Where a fan's spiral housing begins, a plate must peel the air off the wheel and send it out of the mouth. The wheel is 243 mm across and its axis is the datum. The mouth's floor lies 20 mm below the axis and has three slots, 21 x 1.2 mm and 110 apart, 161.5 mm in front of it. The housing's sides stand 300 mm apart inside. Each has a 4.5 mm hole for a 4.2 x 32 tapping screw, 141 mm in front of the axis and 27 above.

Seams 11 mm high and 0.9 mm thick, 1.8 at the root, run along both ends of the floor. The plate has to come out forward through the mouth, as the wheel can only leave once it is gone. Keep it 12 to 24 mm from the wheel: nearer makes noise, farther leaks air. Pressure is up to 490 Pa. 3,000 a year are needed.

Two screws and three slots must hold a plate that takes only some 10 N of air pressure, so 0.9 mm galvanised sheet is enough. The blank is laser cut and then pressed.

Three 20 mm tenons drop into the floor's slots. Above them the sheet curves toward the wheel and runs up as a flat, whose face comes within 21 mm of the wheel. The top edge is bent forward into a 15 mm lip, which gives the air a rounded edge and stiffens the span.

The screws enter along the sheet's own plane, where there is no thickness to thread. So each end has six straps, 3.5 mm wide, pressed alternately to front and back. Together they form a 3.2 mm bore for the 4.2 mm screw, with no loose nut. Slots of 1.5 mm part the straps. The straps bring the gap to the wheel down to 19.5 mm, still in range.

The innermost slot at each end is 5 mm wide, to make room for the screw's tip. A 32 mm screw reaches 31.1 mm past the left side, which is 0.9 mm thick, and 30.5 mm past the right, which is 1.5. With 1.5 mm here too, straps and slots would end 30 mm in from the plate's edge. Even with 0.3 mm of play at each end, the tips would strike solid sheet 0.8 and 0.2 mm before the heads seat. With 5 mm they end 33.5 mm in, which leaves the tips at least 2.4 mm, even if the plate lies against one side.

The plate is 299.4 mm wide, and notches 12 mm high at its lower corners clear the seams.

CAD program (CadQuery, mm):

```python
"""Cut-off. Straps pressed to the front and back in turn make a nut for a screw at each end."""

import math

import cadquery as cq

SHEET = 0.91
AXIS_BACK = 212
SCROLL_W = 300
FLOOR = -20  # of the mouth
SEAM = 11
CUT_OFF_START = (-161, FLOOR - 6)
CUT_OFF = [(6.5, 2, -60), (0, 22, 44), (46.5, 2, 90), (15, 0, 0)]
CUT_OFF_W, CUT_OFF_NOTCH, CUT_OFF_PLAY = SCROLL_W - 0.6, (4, SEAM + 1), 0.15
TENON, TENON_PITCH, TENONS = 20, 110, 3  # into the mouth's floor
LOOPS, LOOP_W, LOOP_GAP, LOOP_SPAN, LOOP_BORE, LOOP_AT = 6, 3.5, 1.5, 9, 3.2, 32.5
LOOP_END_GAP = 5  # the innermost slot, with room for the screw's tip


def beside(x, y, heading, distance):
    """The point at a distance to the left of the heading."""
    a = math.radians(heading)
    return x - distance * math.sin(a), y + distance * math.cos(a)


def face_line(legs, thickness, start=(0, 0), heading=0):
    """The underside of bent sheet. Each leg is a flat and a bend; a positive angle turns toward the metal.

    Gives the (x, y, heading) of each flat's two ends and of each bend's start, middle and end.
    """
    at, line = (*start, heading), []
    for flat, radius, angle in legs:
        if flat:
            x, y, way = at
            a = math.radians(way)
            end = (x + flat * math.cos(a), y + flat * math.sin(a), way)
            line.append([at, end])
            at = end
        if angle:
            r = math.copysign(radius + thickness * (angle > 0), angle)
            centre = beside(*at, r)
            mid, end = [(*beside(*centre, way, -r), way) for way in (at[2] + angle / 2, at[2] + angle)]
            line.append([at, mid, end])
            at = end
    return line


def bent(workplane, legs, thickness, start=(0, 0), heading=0):
    """The section of bent sheet."""
    line = face_line(legs, thickness, start, heading)
    under = [[(x, y) for x, y, _ in piece] for piece in line]
    over = [[beside(*p, thickness) for p in reversed(piece)] for piece in reversed(line)]
    section = workplane.moveTo(*under[0][0])
    for side in (under, over):
        if side is over:
            section = section.lineTo(*over[0][0])
        for _, *points in side:
            section = section.threePointArc(*points) if len(points) == 2 else section.lineTo(*points[0])
    return section.close()


CUT_OFF_LINE = face_line(CUT_OFF, SHEET, CUT_OFF_START, 90)
LOOP_FLAT = CUT_OFF_LINE[3]  # the long flat
flat_x, flat_y, flat_heading = LOOP_FLAT[0]
LOOP_DIR = (math.cos(math.radians(flat_heading)), math.sin(math.radians(flat_heading)), 0)
LOOP_ORIGIN = beside(
    flat_x + LOOP_AT * LOOP_DIR[0], flat_y + LOOP_AT * LOOP_DIR[1], flat_heading, SHEET / 2
)  # the cut-off screws' axis
LOOP_PLANE = cq.Plane(origin=(*LOOP_ORIGIN, 0), xDir=LOOP_DIR, normal=(0, 0, 1))
LOOP_ZS = [(s * (CUT_OFF_W / 2 - LOOP_W / 2 - k * (LOOP_W + LOOP_GAP)), (-1) ** k) for k in range(LOOPS) for s in (-1, 1)]


def loop_section(workplane, way):
    """A strap, pressed to the front (1) or the back (-1) of the screw."""
    r = LOOP_BORE / 2
    pad = LOOP_SPAN / 2 - (2 * r + SHEET) * 3 ** 0.5 / 2
    legs = [(pad, r, 60 * way), (0, r, -120 * way), (0, r, 60 * way), (pad, 0, 0)]
    return bent(workplane, legs, SHEET, (-LOOP_SPAN / 2, -SHEET / 2))


def cut_off_reliefs():
    """What is cut from the lower edge to leave the tenons and clear the seam."""
    edge = FLOOR + CUT_OFF_PLAY
    strip = cq.Workplane("YZ", origin=(0, edge - 10, 0)).rect(20, SCROLL_W).extrude(-AXIS_BACK)
    notches = (
        cq.Workplane("YZ", origin=(0, edge, 0))
        .rarray(1, CUT_OFF_W, 1, 2)
        .rect(2 * CUT_OFF_NOTCH[1], 2 * CUT_OFF_NOTCH[0])
        .extrude(-AXIS_BACK)
    )
    tenons = (
        cq.Workplane("YZ", origin=(0, edge - 10, 0))
        .rarray(1, TENON_PITCH, 1, TENONS)
        .rect(20, TENON)
        .extrude(-AXIS_BACK)
    )
    return strip.union(notches).cut(tenons)


plate = bent(cq.Workplane("XY"), CUT_OFF, SHEET, CUT_OFF_START, 90).extrude(CUT_OFF_W / 2, both=True)
plate = plate.cut(cut_off_reliefs())
for z in (CUT_OFF_W / 2, -CUT_OFF_W / 2):
    plate = plate.cut(
        cq.Workplane(LOOP_PLANE).workplane(offset=z).box(LOOP_SPAN, 2 * SHEET, 2 * (LOOPS * (LOOP_W + LOOP_GAP) - LOOP_GAP + LOOP_END_GAP))
    )
for z, way in LOOP_ZS:
    strap = loop_section(cq.Workplane(LOOP_PLANE).workplane(offset=z), way).extrude(LOOP_W / 2, both=True)
    plate = plate.union(strap)

result = plate
```
